This is the white upright skin of a delivery robot's cargo body, used in sun and rain at up to 40 °C; 100 a year. With heights from the ground, x and y from the robot's centre and the front at −y, it goes up from below round a floor plate 408 x 532 with a rear tab 88 wide that reaches y 277 (underside 345, M4 threads at ±188, ±130 and ±70, ±257), clears Ø16 pillars at (±168, 0) and (±45, ±235), sits on a foam ring at 342, and meets a roof 464 x 600, R66, at 498.5. It takes a front face 324 x 106 R30 and side dishes 264 x 80 R14 at y 5, all centred at 438; M22 fittings on the sides at y −219 and the rear at x −140, −80, 140 (438) and 0 (415); a Ø24 plug at rear x 40 (450); and a lamp on each front corner (438), with two M3 screws 40 apart and a lead.

A skin this size that carries only itself and small fittings suits a 3 mm wall of ASA, vacuum-formed, routed and painted: it stands sunlight, and 100 a year doesn't justify an injection tool. The formed skin has twice the area of its mouth, about 0.56 m² against 0.27, so the sheet thins to half on average and has to start at 6 mm. The shell is an open-topped box that widens upwards, so it draws from its mould in one direction and the floor plate enters from above. Its sides lean 2 mm in 121 for that draw. The rim ends at 497, which leaves 1.5 mm below the roof. The lower edge slopes in by 16 mm between 376 and 342, with 8 mm blends at both creases.

The floor is cut out to 356 x 492. That clears the outermost pillars by 2 mm at the sides and 3 mm at the ends, and leaves a flat ledge about 31 mm wide inside the blend, which eight screws in 4.5 mm holes pull up against the floor plate. All openings are routed or drilled after forming, each square to its wall: 22.3 mm for the panel fittings, 24 for the plug, and 3.4 and 8 for the lamps' screws and leads.

The part in build123d (millimetres):

```python
"""Body shell."""

import math
from functools import cache
from build123d import *

HALF_W, HALF_L = 232, 300
WALL = 3
BODY_Z, BAND_Z, SEAM_Z, BAND_INSET, BODY_R, FLOOR_INSET, FLOOR_R = 342, 376, 497, 2, 66, 18, 50
FACE_Z, FACE_W, FACE_H, FACE_R = 438, 324, 106, 30
LAMP_SCREW_PITCH = 40
RECESS_Y = 5
RECESS_Z = 438
RECESS_L = 264
RECESS_H = 80
RECESS_R = 14
SIDE_CAMERA_Y = -219
DECK_OPENING = (356, 492, 36)
FLOOR_Z = BODY_Z + WALL
FLOOR_SCREWS = [(x, y) for x in (-188, 188) for y in (-130, 130)] + [(x, y) for x in (-70, 70) for y in (-257, 257)]
LATCH_Z = 480
OVERRIDE_HOLE = 24
LOCK = (40, -30)
PANEL_HOLE = 22.3
LAMP_LEAD_D = 8
UP = (0, 0, 1)
BELOW = (Align.CENTER, Align.CENTER, Align.MAX)
CLEAR = {3: 3.4, 4: 4.5, 5: 5.5, 6: 6.6, 8: 8.4}


def at(x, y, z, way=UP):
    """A place whose z axis points out of the work: a screw's head, a hole's mouth."""
    return Plane((x, y, z), z_dir=way).location


def level(points, z, way=UP):
    return [at(x, y, z, way) for x, y in points]


def within(frames, places):
    return [frame * place for frame in frames for place in places]


BODY_LEAN = math.degrees(math.atan2(BAND_INSET, SEAM_Z - BAND_Z))


def body_wall(turn, along, z, half=None):
    """A place on the body's outside, z outward. turn: 0 front, 90 right, 180 rear, 270 left."""
    half = half or (HALF_W if turn % 180 else HALF_L)
    return Rot(0, 0, turn) * Pos(along, (SEAM_Z - z) * math.tan(math.radians(BODY_LEAN)) - half, z) * Rot(90 + BODY_LEAN, 0, 0)


FACE_AT = body_wall(0, 0, FACE_Z)
LAMPS = [Pos(s * (HALF_W - BODY_R), BODY_R - HALF_L) * body_wall(s * 45, 0, FACE_Z, BODY_R) for s in (-1, 1)]
LAMP_SCREWS = [(0, s * LAMP_SCREW_PITCH / 2) for s in (-1, 1)]
RECESSES = [body_wall(90, RECESS_Y, RECESS_Z), body_wall(270, -RECESS_Y, RECESS_Z)]
CAMERAS = [body_wall(90, SIDE_CAMERA_Y, FACE_Z), body_wall(270, -SIDE_CAMERA_Y, FACE_Z), body_wall(180, 0, 415)]
STOP_BUTTON_AT, TAIL_LAMPS = body_wall(180, 80, FACE_Z), [body_wall(180, x, FACE_Z) for x in (-140, 140)]
BODY_FITTINGS = CAMERAS + TAIL_LAMPS + [STOP_BUTTON_AT]
OVERRIDE_AT = body_wall(180, -LOCK[0], LATCH_Z + LOCK[1])


def drill(places, d, depth):
    with Locations(*places):
        Cylinder(d / 2, depth, align=BELOW, mode=Mode.SUBTRACT)


def outline(corners):
    """A face through corners (x, y); a third number is that corner's radius."""
    with BuildSketch() as sketch:
        Polygon(*[c[:2] for c in corners], align=None)
        for x, y, r in (c for c in corners if len(c) > 2):
            fillet(sketch.vertices().sort_by_distance((x, y, 0))[0], r)
    face = sketch.face()
    return face if face.normal_at().Z > 0 else -face


def prism(face, z0, z1, plane=Plane.XY, mode=Mode.ADD):
    extrude(plane.offset(z0) * face, z1 - z0, dir=plane.z_dir, mode=mode)


def mirrored(half):
    """Corners of an outline from those of its right half."""
    return half + [(-c[0], *c[1:]) for c in reversed(half)]


def shifted(line, by):
    """A polyline moved to its left."""
    ways = [(Vector(b) - Vector(a)).normalized() for a, b in zip(line, line[1:])]
    lefts = [Vector(-w.Y, w.X) for w in ways]
    return [tuple(Vector(p) + (a + b) * (by / (1 + a.dot(b))))[:2] for p, a, b in zip(line, [lefts[0], *lefts], [*lefts, lefts[-1]])]


def rounded(half_w, front, rear, r):
    return outline(mirrored([(half_w, front, r), (half_w, rear, r)]))


def inset(by, r):
    return HALF_W - by, by - HALF_L, HALF_L - by, r


def hull(rows, blends=()):
    """A solid through rounded rectangles (z, half width, front, rear, corner radius); blends: (z, radius) of its creases."""
    with BuildPart() as part:
        loft([Pos(0, 0, z) * rounded(*size) for z, *size in rows], ruled=True)
        for z, r in blends:
            fillet(part.edges().filter_by(lambda e: abs((e @ 0).Z - z) + abs((e @ 1).Z - z) < 0.01), r)
    return part.part


def body_form(wall=0, above=0):
    flare = BAND_INSET * above / (SEAM_Z - BAND_Z)
    skin = [(-HALF_W, BODY_Z), (-FLOOR_INSET, BODY_Z), (-BAND_INSET, BAND_Z), (flare, SEAM_Z + above)]
    rows = [(z, *inset(-out, r + out - p[0])) for (out, z), p, r in zip(shifted(skin, wall)[1:], skin[1:], (FLOOR_R, BODY_R - BAND_INSET, BODY_R + flare))]
    return hull(rows, [(rows[0][0], 8 - wall), (rows[1][0], 8 - wall)])


def deck_opening():
    w, l, r = DECK_OPENING
    return rounded(w / 2, -l / 2, l / 2, r)


def face_outline(gap=0):
    return rounded(FACE_W / 2 + gap, -FACE_H / 2 - gap, FACE_H / 2 + gap, FACE_R + gap)


def recess_outline(by=0):
    return rounded(RECESS_L / 2 + by, -RECESS_H / 2 - by, RECESS_H / 2 + by, RECESS_R + by)


@cache
def make_body_shell():
    with BuildPart() as part:
        add(body_form())
        add(body_form(WALL, 2), mode=Mode.SUBTRACT)
        prism(deck_opening(), BODY_Z - 1, BODY_Z + 10, mode=Mode.SUBTRACT)
        prism(face_outline(), -WALL - 1, 1, Plane(FACE_AT), Mode.SUBTRACT)
        for place in RECESSES:
            prism(recess_outline(), -WALL - 1, 1, Plane(place), Mode.SUBTRACT)
        drill(level(FLOOR_SCREWS, FLOOR_Z), CLEAR[4], WALL)
        drill(within(BODY_FITTINGS, [Pos(0, 0, 1)]), PANEL_HOLE, WALL + 2)
        drill(within(LAMPS, level(LAMP_SCREWS, 1)), CLEAR[3], WALL + 2)
        drill(within(LAMPS, [Pos(0, 0, 1)]), LAMP_LEAD_D, WALL + 2)
        drill([OVERRIDE_AT * Pos(0, 0, 1)], OVERRIDE_HOLE, WALL + 2)
    return part.part


result = make_body_shell()
```
